A pool robot's body needs an underside behind its debris canister, in sun and chlorinated water. Dimensions are in mm from the pool floor, x forward, y left, z up.
It meets the upper shell along an edge through x/z -5/133, -53/155, -84/180 and -104/224, then rising 14 in 100 rearward, and continues that shell's skin. The upper shell has 8 mm screw bosses ending at x -88, y ±104, z 250. Chassis posts, 8 mm across, end at x 9, y ±108, z 135.5; each takes about 33 N when the robot is hauled out. They stand on wings of the chassis, whose flat top lies at z 122.5 and begins at x -3.5. Below, it enters a U-shaped opening in the rear housing, 172 wide at its front end at x -57 and reaching back to x -119, which the motor block passes through. From x -57 forward it stands over the chassis's side walls, which measure 184 over their outsides and end at z 106. Two foam floats must stay put beside the upper bosses, between z 186 and 247; ribs of the upper shell stop them from rising. A 10 mm cable boot leaves rearward at y -49, z 117.5. Volume: 30,000 a year.

Sun and chlorinated water point to ASA, moulded with a 2.8 mm wall. The lower end is a neck, open below for the motor block, that stands in the housing's opening with 0.5 mm all round. It flares upward by 7 degrees, which guides it in and lets it leave the mould.

The upper screw points lie high above the belly. I reach them with two towers, 14 mm across at the top and hollow from below. A short 13 mm screw and its driver go up inside, and no screw shows from above. The floats slide over the same towers, and a rib 1.8 mm thick on each keeps its float from turning.

At the front, two tabs end in cups that sit over the chassis posts, so the posts locate the shell as well as hold it. The cable's slot is open at its lower edge, so the shell can be lowered over a cable that is already plugged in.

CAD program (CadQuery, mm):

```python
"""Lower shell."""

import math
import cadquery as cq

DRAFT = 0.7  # degrees, on every moulded wall that has no other
WALL = 2.5
SCREW_HOLE = 3.9
SHELL = 2.8
HULL = [(173, 85, 162.5, 125, 85, 150, 85), (172, 125, 161.5, 125, 125, 148.5, 125), (169.5, 165, 159, 124, 164, 145.5, 163),
        (159.5, 202, 150.5, 123, 198, 138, 194), (140, 234, 133, 122, 227, 123, 216), (108, 257, 103, 123, 248, 96, 232),
        (62, 274, 59, 124, 263, 57, 244), (5, 281, 5, 124, 269, 5, 251), (-50, 280, -49, 122, 270, -47, 252),
        (-100, 272, -94, 119, 264, -84, 247), (-139, 255, -121, 116, 250, -101, 238), (-153, 228, -131, 115, 227, -106, 223),
        (-140, 193, -122, 115, 199, -101, 202), (-113, 165, -101, 118, 171, -85, 178), (-65, 139, -61, 123, 143, -54, 153),
        (-5, 119, -4, 128, 122, -1, 128), (60, 100, 60, 130, 102, 61, 108)]
FLANK, FLANK_RADII = (50, 144, 76), (960, 2400)  # the side panels' widest point; their radii in plan and upright
BEVEL_BLEND = 4
SEAM_Z, SEAM_RISE = 224, 0.14
SEAM = [(185, 102), (150, 105.5), (105, 110), (47, 119), (-5, 133), (-53, 155), (-84, 179.6), (-99.6, 202.6), (-104.4, SEAM_Z)]
TOWER, TOWER_TOP = (-88, 104), 250  # joins the two shells
TAB_SCREW, TAB_SEAT, WING_Z = (9, 108), 135.5, 122.5  # joins the lower shell to the chassis, and is reached through the canister's opening
NECK = [(30, 91.5, 0), (-48, 91.5, 60), (-106, 54, 60), (-123.5, 0, 95)]
NECK_Z, NECK_FLARE, NECK_FRONT = 106.5, 7, -4
RELIEF_AT = (-82, -49, 117.5)
BOOT = 10
TAB_Z = WING_Z + 0.3
FLOAT_Z = (186, 227, TOWER_TOP - 3)


def polar(r, degrees, centre=(0, 0)):
    return centre[0] + r * math.cos(math.radians(degrees)), centre[1] + r * math.sin(math.radians(degrees))


def outline(corners, grow, z):
    """A closed wire through corners (x, y, radius), moved outward by grow."""
    points, bends = [cq.Vector(x, y, z) for x, y, _ in corners], []
    for k, p in enumerate(points):
        a, b, r = (p - points[k - 1]).normalized(), (points[(k + 1) % len(points)] - p).normalized(), corners[k][2]
        p = p + cq.Vector(a.y + b.y, -a.x - b.x, 0) * (grow / (1 + a.dot(b)))
        if r:
            r += grow
            turn = a.getAngle(b)
            reach = r * math.tan(turn / 2)
            bends.append((p - a * reach, p + (b - a).normalized() * (r / math.cos(turn / 2) - r), p + b * reach))
        else:
            bends.append((p,))
    edges = []
    for bend, following in zip(bends, bends[1:] + bends[:1]):
        if len(bend) > 1:
            edges.append(cq.Edge.makeThreePointArc(*bend))
        edges.append(cq.Edge.makeLine(bend[-1], following[0]))
    return cq.Wire.assembleEdges(edges)


def bore(d, z0, z1, centre):
    return cq.Workplane("XY", origin=(*centre, z0)).circle(d / 2).extrude(z1 - z0)


def paired(body):
    return body.union(body.mirror("XZ"))


def half_width(x, z):
    return FLANK[1] - (x - FLANK[0]) ** 2 / (2 * FLANK_RADII[0]) - (z - FLANK[2]) ** 2 / (2 * FLANK_RADII[1])


def run(row, k):
    """The direction of a row of points at its point k."""
    if 0 < k < len(row) - 1:
        return (row[k + 1] - row[k]).normalized() + (row[k] - row[k - 1]).normalized()
    return row[k or 1] - row[(k or 1) - 1]


def crown(depth=0.0):
    """The body's profile, crowned across its width, depth under the skin."""
    middle = [cq.Vector(r[0], 0, r[1]) for r in HULL]
    inner = [cq.Vector(*r[2:5]) for r in HULL]
    outer = [cq.Vector(r[5], half_width(r[5], r[6]), r[6]) for r in HULL]
    knots = [0.0]
    for a, b in zip(inner, inner[1:]):
        knots.append(knots[-1] + (b - a).Length)
    rows = []
    for k, (m, a, b) in enumerate(zip(middle, inner, outer)):
        band = cq.Vector(2 * (a.x - m.x), a.y, 2 * (a.z - m.z)).cross(run(inner, k)).normalized()
        bevel = (b - a).cross(run(inner, k)).normalized()
        rows.append((
            m - cq.Vector(0, 1, 0).cross(run(middle, k)).normalized() * depth,
            a - (band + bevel) * (depth / (1 + band.dot(bevel))),
            b - bevel * depth + (b - a).normalized() * 4,
        ))
    curves = [[r[k] for r in rows] for k in range(3)]
    curves.append([cq.Vector(p.x, 165, p.z) for p in curves[-1]])

    def ring(row, side):
        edge = cq.Edge.makeSpline([cq.Vector(p.x, side * p.y, p.z) for p in row], parameters=knots)
        return cq.Wire.assembleEdges([edge, cq.Edge.makeLine(edge.endPoint(), edge.startPoint())])

    # only the faces between the rings, two to each step, without the lofts' ends
    faces = list(cq.Solid.makeLoft([ring(curves[1], -1), ring(curves[0], 1), ring(curves[1], 1)]).Faces())[:2]
    for side in (1, -1):
        faces += list(cq.Solid.makeLoft([ring(row, side) for row in curves[1:]], True).Faces())[:4]
        faces.append(cq.Face.makeFromWires(ring(curves[-1], side)))
    return cq.Workplane(obj=cq.Solid.makeSolid(cq.Shell.makeShell(faces)).fix())


def hull(depth=0.0):
    """The whole body with its bevels and side panels, depth under the skin."""
    x, y, z = FLANK
    arc = [polar(FLANK_RADII[0] - depth, 90 + a, (x, y - FLANK_RADII[0])) for a in (14, 0, -10)]
    panel = (
        cq.Workplane("XY", origin=(0, 0, z))
        .moveTo(*arc[0])
        .threePointArc(arc[1], arc[2])
        .lineTo(arc[2][0], 190)
        .lineTo(arc[0][0], 190)
        .close()
        .revolve(6, (0, y - FLANK_RADII[1], 0), (1, y - FLANK_RADII[1], 0))
    )
    body = crown(depth).cut(paired(panel))
    if depth:
        return body
    longest = sorted(body.edges().vals(), key=lambda e: e.Length())[-2:]
    return body.newObject(longest).fillet(BEVEL_BLEND)


def below_seam(lift=0.0):
    """All that lies under and behind the upper shell's edge."""
    points = [(x + lift * (x < -70), z + lift) for x, z in SEAM]
    x, z = points[-1]
    return (
        cq.Workplane("XZ", origin=(0, -220, 0))
        .spline(points)
        .lineTo(x - 100, z + 100 * SEAM_RISE)
        .lineTo(-230, 40)
        .lineTo(240, 40)
        .lineTo(240, points[0][1])
        .close()
        .extrude(-440)
    )


def neck(grow=0.0, z0=NECK_Z, z1=195):
    corners = NECK + [(x, -y, r) for x, y, r in NECK[-2::-1]]
    flare = math.tan(math.radians(NECK_FLARE))
    wires = [outline(corners, grow + flare * (z - NECK_Z), z) for z in (z0, z1)]
    return cq.Workplane(obj=cq.Solid.makeLoft(wires, True))


def hollow_tower(centre, top, foot, depth):
    """A screw tower that is open from below; depth under its outside."""
    r, height = 7 - depth, top - foot
    return cq.Workplane(obj=cq.Solid.makeCone(r + height * math.tan(math.radians(DRAFT)), r, height, cq.Vector(*centre, foot - depth)))


def tab_cup(depth=0.0):
    """It sits over a post of the chassis."""
    return hollow_tower(TAB_SCREW, TAB_SEAT + WALL, TAB_Z + 1, depth)


def float_key():
    """A rib on the tower that keeps the float from turning"""
    height = FLOAT_Z[0] + 9 - 140
    spread = 2 * height * math.tan(math.radians(0.55))
    return (
        cq.Workplane("XY", origin=(TOWER[0] + 14.5, TOWER[1], 140))
        .rect(19 + spread, 1.8 + spread)
        .workplane(offset=height)
        .rect(19, 1.8)
        .loft(ruled=True)
    )


def belly_form(depth=0.0):
    """The lower shell as a solid, with its neck, depth under its outside."""
    return hull(depth).union(neck(-depth, NECK_Z - 3 * bool(depth)))


def boot_slot(x0, x1, z, play):
    """A slot for the cable's boot, open downward to z"""
    (_, y, centre), r = RELIEF_AT, BOOT / 2 + play
    return (
        cq.Workplane("YZ", origin=(x0, 0, 0))
        .polyline([(y - r, centre + r), (y + r, centre + r), (y + r + 0.3, z), (y - r - 0.3, z)])
        .close()
        .extrude(x1 - x0)
        .edges("|X and >Z")
        .fillet(r - 0.2)
    )


def make_lower_shell():
    towers = paired(hollow_tower(TOWER, TOWER_TOP, 140, 0).union(float_key())).intersect(hull(SHELL / 2))
    tab = (
        cq.Workplane("XY", origin=(NECK_FRONT - 4, TAB_SCREW[1] - 12, TAB_Z))
        .box(TAB_SCREW[0] + 8 - (NECK_FRONT - 4), 24, WALL, centered=False)
        .edges("|Z")
        .fillet(2)
    )
    behind = (
        cq.Workplane("XY", origin=(0, 0, NECK_Z - 1))
        .polyline([(-200, -160), (NECK_FRONT, -160), (NECK_FRONT, 160), (-200, 160)])
        .close()
        .extrude(240 - (NECK_Z - 1))
    )
    cores = (
        hollow_tower(TOWER, TOWER_TOP, 140, WALL)
        .union(bore(SCREW_HOLE, TOWER_TOP - 5, TOWER_TOP + 5, TOWER))
        .union(tab_cup(WALL))
        .union(bore(SCREW_HOLE, TAB_SEAT - 5, TAB_SEAT + 5, TAB_SCREW))
    )
    return (
        belly_form()
        .intersect(below_seam(-0.4))
        .intersect(behind)
        .cut(belly_form(SHELL))
        .union(towers)
        .union(paired(tab.union(tab_cup())))
        .cut(paired(cores))
        .cut(boot_slot(-115, -95, NECK_Z - 1, 0.3))
    )


result = make_lower_shell()
```
